A lithium pouch cell stands upright in a small case, in front of it a plastic tray and then a circuit board with leads. The part wanted lies between cell and tray.
- Cell: front face 25 x 30 mm; its lower edge is the datum. The lowest 2 mm are the protection circuit under its tape, 1 mm further back than the front of the pouch; the pouch begins above it.
- The tray backs the cell from 5.5 mm above the datum upward. Below that only a tongue 10 mm wide backs it, and leads pass on both sides.
- The part must keep leads and board parts off the whole front of the pouch, and hold the cell, 11 g, in place.
- Space between tray and cell: 0.25 mm.
- The cell may grow warm while charging.
- 30,000 a year, fitted by hand without curing.

Tape strips on the tray would hold 11 g, but they would leave the lowest 5.5 mm of the cell bare beside the tongue, just where the leads pass. A full sheet does both jobs.

It is polyester film, 0.25 mm thick with its adhesive on both faces. It insulates, stands the warmth of a charging cell and is stiff enough to stand out 7.5 mm on each side of the tongue, where its outer edge is free.

The outline is the cell's own 25 x 30 mm, so the sheet can be lined up by its edges and nothing sticks out past it. Beside the tongue the front adhesive lies bare, so a lead may cling to it. The corners have a 2 mm radius, which makes them less likely to lift than sharp ones. The lower two leave bare only a little of the protection circuit's tape, and none of the pouch; the upper two lie on the tray. A flat outline without holes is cut by a simple die.

CAD program (build123d, mm):

```python
"""Insulating sheet.

Y points up and Z from the cell to the tray. The origin is the middle of the face on the cell; the cell's lower edge is at Y = -15.
"""

from build123d import *

CORNER_R = 4.0
WALL = 2.0
INNER_R = CORNER_R - WALL
CELL_W = 25.0
CELL_H = 30.0
FILM_THICK = 0.25
width = CELL_W
height = CELL_H
radius = INNER_R
thick = FILM_THICK

with BuildPart() as piece:
    with BuildSketch():
        RectangleRounded(width, height, radius)
    extrude(amount=thick)

result = piece.part
```
